A vehicle lift has four posts. A crossbeam's end travels 1,743 mm up and down inside each.

Measured from the post's inner face (depth) and its middle (width):
- The beam's end is 96 mm wide and enters through the inner face at every height.
- Two plastic shoes guide it. Their outer faces are 159 mm apart and their backs 122 mm deep.
- Each shoe has a tongue 5 to 20.5 mm deep, lying 64.5 to 79.5 mm from the middle. The post must hold it, so that the beam can't pull out.
- A cap sits 2,124 mm above the post's foot. An M12 bolt on each side holds it, 20 mm below the top and 66.5 mm deep.
- The cap brings down 16 kN, at 35 or at 103 mm depth.
- The press brake bends up to 3 m. Salt water reaches the foot.
- 4,000 a year.

The beam must pass through the inner face over the full height, so the post is an open channel, not a tube. It is laser-cut from 4 mm S235 and folded with six bends of 4 mm inside radius, then powder coated.

The section is 170 x 127 mm. That leaves the shoes 1.5 mm at each side wall and 1 mm at the back. At the front, 26 mm lips turn in and then return to a depth of 19 mm. The tongues run behind them, 1.5 mm from the returns, which keeps the beam in. The opening is 118 mm, so the beam's end clears it by 11 mm on each side.

Strength does not set the thickness: 16 kN acting 40 mm off the section's centre gives about 20 MPa. The 13.5 mm holes for the cap bolts are cut in the flat side walls, clear of the bends.

The model, in FreeCAD:

```python
"""Column."""

import FreeCAD as App
import Part
from FreeCAD import Vector

HEIGHT = 2146
BASE_T = 10
BASE_Y = 66.5
POST_W, POST_D, POST_T, LIP, LIP_RETURN = 170, 127, 4, 26, 19
CAP_T = 12
CAP_Z = HEIGHT - CAP_T
CAP_BOLT_DROP = 20

x, lip = POST_W / 2, POST_W / 2 - LIP
bend = 2 * POST_T  # outside radius
inner = bend - POST_T


def line(x1, y1, x2, y2):
    return Part.makeLine(Vector(x1, y1, 0), Vector(x2, y2, 0))


def quarter(cx, cy, radius, start):
    return Part.makeCircle(radius, Vector(cx, cy, 0), Vector(0, 0, 1), start, start + 90)


profile = Part.Wire([
    line(0, POST_D, x - bend, POST_D),
    quarter(x - bend, POST_D - bend, bend, 0),
    line(x, POST_D - bend, x, bend),
    quarter(x - bend, bend, bend, 270),
    line(x - bend, 0, lip + bend, 0),
    quarter(lip + bend, bend, bend, 180),
    line(lip, bend, lip, LIP_RETURN),
    line(lip, LIP_RETURN, lip + POST_T, LIP_RETURN),
    line(lip + POST_T, LIP_RETURN, lip + POST_T, bend),
    quarter(lip + bend, bend, inner, 180),
    line(lip + bend, POST_T, x - bend, POST_T),
    quarter(x - bend, bend, inner, 270),
    line(x - POST_T, bend, x - POST_T, POST_D - bend),
    quarter(x - bend, POST_D - bend, inner, 0),
    line(x - bend, POST_D - POST_T, 0, POST_D - POST_T),
    line(0, POST_D - POST_T, 0, POST_D),
])
half = Part.Face(profile).extrude(Vector(0, 0, CAP_Z - BASE_T))
column = half.fuse(half.mirror(Vector(0, 0, 0), Vector(1, 0, 0))).removeSplitter()

bolt_hole = Part.makeCylinder(
    13.5 / 2,
    2 * POST_W,
    Vector(-POST_W, BASE_Y, CAP_Z - BASE_T - CAP_BOLT_DROP),
    Vector(1, 0, 0),
)

result = column.cut(bolt_hole)
Part.show(result)
```
